- Covers the display on a robot's chest; black, within visitors' reach. One a year.
- Datum: the chest's flat face, at the box's centre; x right, y up, z outward, mm.
- Room on the chest: x ±129, y ±70.
- Display: glass 165 × 100 centred at (−20, −3), front at z = 33.6; picture 154 × 86. Its power lamp shines at (−97, −55).
- A carrier screwed to the chest, 216 wide, has flanges at y ±65.7 that reach z = 29. They hold M3 nuts at x −97 and 60, z = 21, above and below, and one more below at x = 46, z = 11.
- A depth camera looks out through the underside; its view crosses it within x ±20, z 12 to 28.
- It must come off without disturbing the display.

A shallow tray open at the back does this: one face and four folded walls. I laser-cut it from 1.21 mm 5052 aluminium, which is stiff enough once all four sides are folded, and leave the corners unwelded.

Outside it measures 226 × 135 mm, and its face stands 36 mm off the chest. The face stays 1.2 mm off the glass. At 134 mm high the walls would clear the carrier's flanges by only 0.1 mm a side: paint, about 0.07 mm on each of the two faces, fills that, and a fold can be 0.2 mm out, so the box would jam. The height of 135 mm gives 0.6 mm a side before paint; the screws draw the walls in. The walls end 0.4 mm short of the chest, so they don't scratch its paint.

The window is 158 × 90 mm, 2 mm larger than the picture on each side, so it hides the display's rim without cutting into the image. A 3.4 mm hole shows the lamp. The camera's port is 48 × 20 mm, centred at z = 20, and clears its view all round.

Five M3 screws enter through the top and bottom walls, so the face stays clean and the box comes off alone. Outside edges are broken by 0.3 mm for visitors' hands. That alone would leave the ends of the bends sharp at the four open front corners, so a flat up to 0.6 mm deep is filed across each corner; its own edges are blunt, at 125° or more. Then the box is painted.

The part in build123d (millimetres):

```python
"""Screen box."""

import math
from build123d import *

THIN = 1.21
EDGE = 0.3
CLEAR = {3: 3.4, 4: 4.5, 5: 5.5, 6: 6.6, 8: 9}  # clearance holes
FLOOR_GAP = 55
ROOT_GAP = 0.1  # each edge that isn't folded stands back by this
BOX_W, BOX_H, BOX_D = 226, 135, 36  # the height leaves 0.6 a side round the carrier's flanges, for paint and folding
BOX_PLAY = 0.3
CORNER_DOWN = 0.05  # the flat filed across each open front corner starts this far under the tip where two bends meet
WINDOW_W, WINDOW_H, WINDOW_X, WINDOW_Y = 158, 90, -20, -3
BOX_SCREW_XS, BOX_SCREW_Z = (-97, 60), 21
BOX_LAMP, BOX_BUTTON = (-97, -55), (46, 11)
DEPTH_PORT_W, DEPTH_PORT_H, DEPTH_PORT_Z, DEPTH_PORT_R = 48, 20, 20, 1
CUT = Mode.SUBTRACT


def facet(points, t, within, folds):
    """Outward normal and inner face of one facet: it stands back for a bend at the edges in folds, by ROOT_GAP at the others."""
    normal = (points[1] - points[0]).cross(points[2] - points[1]).normalized()
    if normal.dot(points[0] - within) < 0:
        points, normal = points[::-1], -normal

    def setback(a, b):
        return next((t * math.tan(angle / 2) for edge, angle in folds if a in edge and b in edge), ROOT_GAP)

    inner = []
    for before, here, after in zip(points[-1:] + points, points, points[1:] + points[:1]):
        a, b = (here - before).normalized(), (after - here).normalized()
        inner.append(here + (b * setback(before, here) - a * setback(here, after)) / a.cross(b).dot(normal))
    return normal, dict(zip(map(tuple, points), inner))


def facet_plate(points, normal, t, creases, broken):
    """One facet in sheet. Its cut edges are broken on the outside; inner edges only near z = FLOOR_GAP, where this box has none."""
    with BuildPart() as plate:
        extrude(Face(Wire.make_polygon(points)), amount=t, dir=normal)
        inner, *_, outer = plate.faces().sort_by(Axis((0, 0, 0), normal))
        cut = outer.edges().filter_by(lambda edge: all(crease.distance_to(edge @ 0.5) > 2 * t for crease in creases))
        if broken and cut:
            chamfer(cut + inner.edges().filter_by_position(Axis.Z, FLOOR_GAP - t, FLOOR_GAP + t), broken)
    return plate.part


def panel(t, within, base, *wings, broken=0.0):
    """A base facet with wings folded from its edges. The corners lie on the inside of the sheet, round the point within."""
    edges = [[p for p in base if p in wing] for wing in wings]
    creases = [Edge.make_line(*edge) for edge in edges]
    normal = facet(base, t, within, [])[0]
    folds = [(edge, math.radians(normal.get_angle(facet(wing, t, within, [])[0]))) for edge, wing in zip(edges, wings)]
    flat = facet(base, t, within, folds)[1]
    with BuildPart() as sheet:
        add(facet_plate(flat.values(), normal, t, creases, broken))
        for wing, (edge, angle) in zip(wings, folds):
            turned, leaf = facet(wing, t, within, folds)
            along = normal.cross(turned).normalized()
            spans = [sorted(face[tuple(p)].dot(along) for p in edge) for face in (flat, leaf)]
            root = flat[tuple(edge[0])]
            a, b = (root + along * (s - root.dot(along)) for s in (max(spans[0][0], spans[1][0]), min(spans[0][1], spans[1][1])))
            revolve(Face(Wire.make_polygon([a, b, b + normal * t, a + normal * t])), Axis(a - normal * t, along), math.degrees(angle))
            add(facet_plate(leaf.values(), turned, t, creases, broken))
    return sheet.part


BOX_SCREWS = [Pos(x, way * BOX_H / 2, BOX_SCREW_Z) * Rot(-90 * way, 0, 0) for way in (-1, 1) for x in BOX_SCREW_XS]
BOX_CAP_SCREW = Pos(BOX_BUTTON[0], -BOX_H / 2, BOX_BUTTON[1]) * Rot(90, 0, 0)
BOX_CORNERS = [Location(Plane((x * (BOX_W / 2 - 2 * THIN), y * (BOX_H / 2 - 2 * THIN), BOX_D - CORNER_DOWN), z_dir=(x, y, 1)))
               for x in (1, -1) for y in (1, -1)]
broken = EDGE

rim = [(x * (BOX_W / 2 - THIN), y * (BOX_H / 2 - THIN)) for x, y in ((1, 1), (-1, 1), (-1, -1), (1, -1))]
face, edge = ([Vector(x, y, z) for x, y in rim] for z in (BOX_D - THIN, BOX_PLAY))
with BuildPart() as box:
    add(panel(THIN, Vector(), face, *([face[k - 1], face[k], edge[k], edge[k - 1]] for k in range(4)), broken=broken))
    with BuildSketch(Plane.XY.offset(BOX_D)):
        with Locations((WINDOW_X, WINDOW_Y)):
            RectangleRounded(WINDOW_W, WINDOW_H, 1)
        with Locations(BOX_LAMP):
            Circle(CLEAR[3] / 2)
    extrude(amount=-THIN, mode=CUT)
    with BuildSketch(Plane.XZ.offset(BOX_H / 2)):  # the depth camera's port
        with Locations((0, DEPTH_PORT_Z)):
            RectangleRounded(DEPTH_PORT_W, DEPTH_PORT_H, DEPTH_PORT_R)
    extrude(amount=-THIN, mode=CUT)
    if broken:
        walls = box.faces().sort_by(Axis.Z)[-1], box.faces().sort_by(Axis.Y)[0]
        chamfer([edge for wall in walls for edge in wall.inner_wires().sort_by(SortBy.LENGTH)[-1].edges()], broken)
        with Locations(BOX_CORNERS):  # takes off the sharp ends of the bends
            Box(BOX_D, BOX_D, BOX_D, align=(Align.CENTER, Align.CENTER, Align.MIN), mode=CUT)
    with Locations(*BOX_SCREWS, BOX_CAP_SCREW):
        Hole(CLEAR[3] / 2, THIN)

result = box.part
```
